- Datum: the shoulder's axis on the plate's inner face; x along a robot's upper arm, y across it. The elbow's axis is at x = 450.
- The plate is the undriven side of that arm and carries the elbow's free end.
- Shoulder: the flat cover of a joint, 95 mm across, with six M3 holes on an 88 mm circle from 30°. Inside that, three button heads on a 48 mm circle and a 28 mm boss stand out through the plate's plane.
- Elbow: a flanged plastic bush, 23 mm outside, pressed in.
- Inside: a nylon box, screwed on at x = 90, 200 and 310, y = ±29, with 2.9 mm screws.
- Outside: a cover at (148, 0) and (356, 0), and a cap at (450, ±35), all with M3 screws.
- Near the shoulder a fixed fork passes 12 mm outboard of the inner face.
- Load: 200 N across the arm at the bush.
- One a year; mass counts.

Two bearing points 450 mm apart and a load in the plate's own plane call for a flat truss. I laser-cut it from 4 mm 6061-T6, which leaves 8 mm to the passing fork, and anodise it. The laser holds only about 0.1 mm, too coarse for a pressed bush, so the elbow's hole is cut at 22.5 mm and bored to 23 H7.

The shoulder end is a disc of 58 mm radius, the elbow end one of 42 mm, and the beam between them is 76 mm deep. Five triangular windows, turned alternately, leave diagonals about 14 mm wide and a chord 16 mm wide beside each window's base. At the first box screw the load gives 200 × 360/60 = 1,200 N in a chord of (16 − 3.2) × 4 = 51 mm², or 23 MPa. The plate is thus chosen for stiffness and for room to fix things, not for strength.

A 56 mm opening at the shoulder clears the boss and the button heads. The covers' M3 threads are cut in the plate itself. The two on the centre line fall on solid metal beside the windows.

CAD program (build123d, mm):

```python
"""Idler cheek; z = 0 lies on its outer face, and z runs inward, so the brief's datum is at z = 4."""

import math
from collections import namedtuple
from build123d import *

UPPER_ARM = 450
CHEEK_T = 4
CHEEK_HALF = 38
SHOULDER_R = 58
ELBOW_R = 42
WEB_SCREWS = [(s, n) for s in (90, 200, 310) for n in (-29, 29)]
TRUSS_FROM, TRUSS_PITCH, TRUSS_BAYS = 70, 52, 6
COVER_SCREWS = [(TRUSS_FROM + TRUSS_PITCH * k, 0) for k in (1.5, 5.5)]
CAP_SCREWS = [(0, -35), (0, 35)]
Reducer = namedtuple("Reducer", "od ft pcd n m body depth out out_d out_pcd out_n out_m low in_d in_pcd shaft bore pins pin_at")
SIZE_20 = Reducer(95, 8, 84, 12, 3, 74, 25.5, 19, 62, 46, 8, 4, 31.5, 34, 27.5, 26, 21, 4, 22.5)
SIZE_25 = Reducer(115, 9, 102, 12, 4, 90, 27.5, 21, 76, 57, 12, 4, 33.5, 42, 35.5, 35, 29, 4, 15)
Drive = namedtuple("Drive", "gear stator stack coil gap seat barrel rear length web bearing")
LARGE_JOINT = Drive(SIZE_25, 85, 13, 24, 63, 52, 95, 81, 106, 56, (50, 65, 7))
OUTPUT_HOLE = 30
CLEAR = {3: 3.4, 4: 4.5, 5: 5.5, 6: 6.6}
DOWEL_SLOT = 4.05
SLOT_TRAVEL = 1
CUT = Mode.SUBTRACT


def polar(r, angle):
    return r * math.cos(math.radians(angle)), r * math.sin(math.radians(angle))


def circle_of(pcd, count, z=0, start=0):
    """Points of a bolt circle at height z."""
    return [(*polar(pcd / 2, start + 360 * k / count), z) for k in range(count)]


def outline(points):
    return Face(Wire.make_polygon([(*p, 0) for p in points])) if signed_area(points) > 0 else outline(points[::-1])


def signed_area(points):
    return sum(a[0] * b[1] - b[0] * a[1] for a, b in zip(points, points[1:] + points[:1])) / 2


def corners(sketch, hollow):
    """The sharp corners of a sketch: its inside ones, or its outside ones."""
    face, found = sketch.faces()[0], []
    ends = [(e @ t, e.tangent_at(t) * way) for e in face.edges() for t, way in ((0, 1), (1, -1))]
    for vertex in face.vertices():
        a, b = [way for point, way in ends if (point - Vector(vertex)).length < 1e-4][:2]
        if a.dot(b) > -0.99 and face.is_inside(Vector(vertex) + (a + b).normalized() * 0.2) != hollow:
            found.append(vertex)
    return found


def discs(spots, d, mode=Mode.ADD):
    with Locations(*[s[:2] for s in spots]):
        Circle(d / 2, mode=mode)


def radial_slots(spots, width, mode=CUT):
    """Slots that point away from the middle of their bolt circle, in a sketch."""
    for x, y, *_ in spots:
        with Locations(Location((x, y), math.degrees(math.atan2(y, x)))):
            SlotCenterToCenter(SLOT_TRAVEL, width, mode=mode)


def output_dowels(g, z=0):
    return circle_of(g.out_pcd, g.pins, z, g.pin_at)


def output_screws(g, z=0):
    return [p for p in circle_of(g.out_pcd, g.out_n, z) if all(math.dist(p, q) > 1 for q in output_dowels(g, z))]


def rear_screws(d, z):
    return circle_of((d.barrel + d.rear) / 2, 6, z, 30)


driven = False

d = LARGE_JOINT
with BuildPart() as cheek:
    with BuildSketch() as plate:
        Circle(SHOULDER_R)
        discs([(UPPER_ARM, 0)], 2 * ELBOW_R)
        Rectangle(UPPER_ARM, 2 * CHEEK_HALF, align=(Align.MIN, Align.CENTER))
        fillet(corners(plate, True), 30)
        for k in range(TRUSS_BAYS - 1):
            middle, side = TRUSS_FROM + TRUSS_PITCH * (k + 1), (-1) ** k
            add(outline([(middle - 41, side * 22), (middle + 41, side * 22), (middle, -side * 12.5)]), mode=CUT)
        fillet(corners(plate, True), 4)
        discs(WEB_SCREWS, 3.2, CUT)
        discs(COVER_SCREWS + [(UPPER_ARM + x, y) for x, y in CAP_SCREWS], 3, CUT)
        if driven:
            Circle(d.gear.body / 2 + 0.2, mode=CUT)
            discs(circle_of(d.gear.pcd, d.gear.n), CLEAR[4], CUT)
            with Locations((UPPER_ARM, 0)):
                Circle(OUTPUT_HOLE / 2, mode=CUT)
                discs(output_screws(SIZE_20), CLEAR[4], CUT)
                radial_slots(output_dowels(SIZE_20), DOWEL_SLOT)
        else:
            Circle(28, mode=CUT)
            discs(rear_screws(d, 0), CLEAR[3], CUT)
            discs([(UPPER_ARM, 0)], 23, CUT)
    extrude(amount=CHEEK_T)

result = cheek.part
```
